A toy spaceman's helmet sits behind a clear bubble, and that bubble is your part. Take its centre as datum, with its axis as "up".

It fits a round seat, whose floor is 1.6 below the datum and whose rim is level with it. The seat is 26.44 across at the floor and 26.5 at the rim. At the rear, the seat's wall has a relief 3 wide and 0.3 deep. Everything inside stays within 11.75 of the datum's axis and centre. The exception is two ears of the helmet, left and right, which lie on the seat's floor and run out to radius 13. They are 4 wide and 1.1 thick, with their middle 3.2 ahead of the axis, and your part has to hold them down.

Children will pull it with up to 70 N along the axis, and the 70 g toy will fall from a table onto tiles. The face behind must be seen clearly. Quantity: 200,000 a year.

Drops onto tiles rule out brittle clear plastics, so the dome is polycarbonate, moulded in a polished tool.

It is a half ball 26.2 across with a wall of 1.2, which leaves 0.15 to the parts inside. Below the half ball a nearly straight skirt, 1.6 deep, fills the seat with room for glue: 0.09 a side at the floor and 0.15 at the rim. The pull spreads over about 120 mm² of glued skirt: 70 / 120 = 0.6 MPa.

Two notches in the skirt's foot, 4.4 wide and 1.13 high, drop over the ears. They leave 0.2 on each side and 0.03 above, so the helmet can't rattle much.

The skirt widens by 0.03 toward its foot, inside and out, and the half ball opens the same way, so a plain two-part mould releases it. The gate goes at the rear of the skirt: its stub fits the seat's relief, and no mark shows on the clear part.

The model, in CadQuery:

```python
"""Dome."""

import math

import cadquery as cq

DOME_D = 26.2
DOME_WALL = 1.2
DECK_H = -1.6
EAR_AT = -3.2
EAR_W = 4
EAR_T = 1.1

r = DOME_D / 2
r_in = r - DOME_WALL
c45 = math.sqrt(0.5)

dome = (
    cq.Workplane("XZ")
    .moveTo(0, r)
    .threePointArc((r * c45, r * c45), (r, 0))
    .lineTo(r + 0.03, DECK_H)
    .lineTo(r_in + 0.03, DECK_H)
    .lineTo(r_in, 0)
    .threePointArc((r_in * c45, r_in * c45), (0, r_in))
    .close()
    .revolve(360, (0, 0), (0, 1))
)

# notches over the head's ears
notches = cq.Workplane("XY", origin=(0, EAR_AT, DECK_H)).box(
    DOME_D + 2, EAR_W + 0.4, 2 * (EAR_T + 0.03)
)

result = dome.cut(notches)
```
